- The wall closes the lower end of a box-shaped microscope panel, above its pointed tip.
- Datum: the point where the panel's two sloping edges would meet, on the back of its 1.5 mm steel face. The edges rise 28° either side of vertical.
- Face: the wall is joined to it for good and earthed through it. The face is free of holes from 54 to 131 mm above the datum.
- Position: underside 73.8 mm above the datum. The rear edge is flush with the box, 116.5 mm behind the face's back.
- Left: a flange and a removable cover, which slides in from behind, fill the first 3 mm inside the sloping edge.
- Right: open towards the microscope; stay inside the edge.
- Load: none in service, but the free rear edge is handled when the box is open.
- 200 a year.

A plain wall joined only to the face would be a flap more than 110 mm long, free on three sides. The shape therefore adds two folds to it.

The first is a foot, 16 mm deep and 65.5 mm wide, which lies flat on the back of the face. It gives room for spot welds, and these also carry the earth. The second is a lip along the right side, standing 19 mm up from the wall's underside. It stiffens the free edge. Its front end runs up beside the foot to 0.3 mm from the face, where a tack weld ties it in.

The wall's lower left corner stays 3.3 mm inside the sloping edge, 0.3 mm clear of the space that flange and cover need.

The part is laser-cut and folded from 1.5 mm DC01, and powder-coated after welding. The lip's bend starts 1.5 mm behind the foot's bend, so the two don't tear each other.

CAD program (FreeCAD, mm):

```python
"""End wall. The origin lies on the back of the face, 76.8 mm straight above the datum; x runs right, y up, z toward the operator."""

import FreeCAD as App
import Part
from FreeCAD import Vector

SHEET = 1.5
BEND = 2 * SHEET
DEPTH = 118
RELIEF = 1.5
END_WALL_X = (-35.5, 30)
END_FOOT = 16

left, right = END_WALL_X
width = right - left
bottom = SHEET - DEPTH

foot = Part.makeBox(width, END_FOOT, SHEET, Vector(left, 0, -SHEET))

profile = Part.Face(Part.makePolygon([
    Vector(left, 0, -SHEET),
    Vector(right, 0, -SHEET),
    Vector(right, 0, 0),
    Vector(left, 0, 0),
    Vector(left, 0, -SHEET),
]))
wall_bend = profile.revolve(Vector(0, 0, -BEND), Vector(1, 0, 0), 90)
wall_leg = Part.makeBox(width, SHEET, -BEND - bottom, Vector(left, -BEND, bottom))

# stiffening lip
lip_top = -BEND - RELIEF
profile = Part.Face(Part.makePolygon([
    Vector(right, -BEND, bottom),
    Vector(right, -BEND + SHEET, bottom),
    Vector(right, -BEND + SHEET, lip_top),
    Vector(right, -BEND, lip_top),
    Vector(right, -BEND, bottom),
]))
lip_bend = profile.revolve(Vector(right, 0, 0), Vector(0, 0, 1), 90)
lip_leg = Part.makeBox(SHEET, END_FOOT, -0.3 - bottom, Vector(right + BEND - SHEET, 0, bottom))

result = foot.multiFuse([wall_bend, wall_leg, lip_bend, lip_leg]).removeSplitter()
Part.show(result)
```
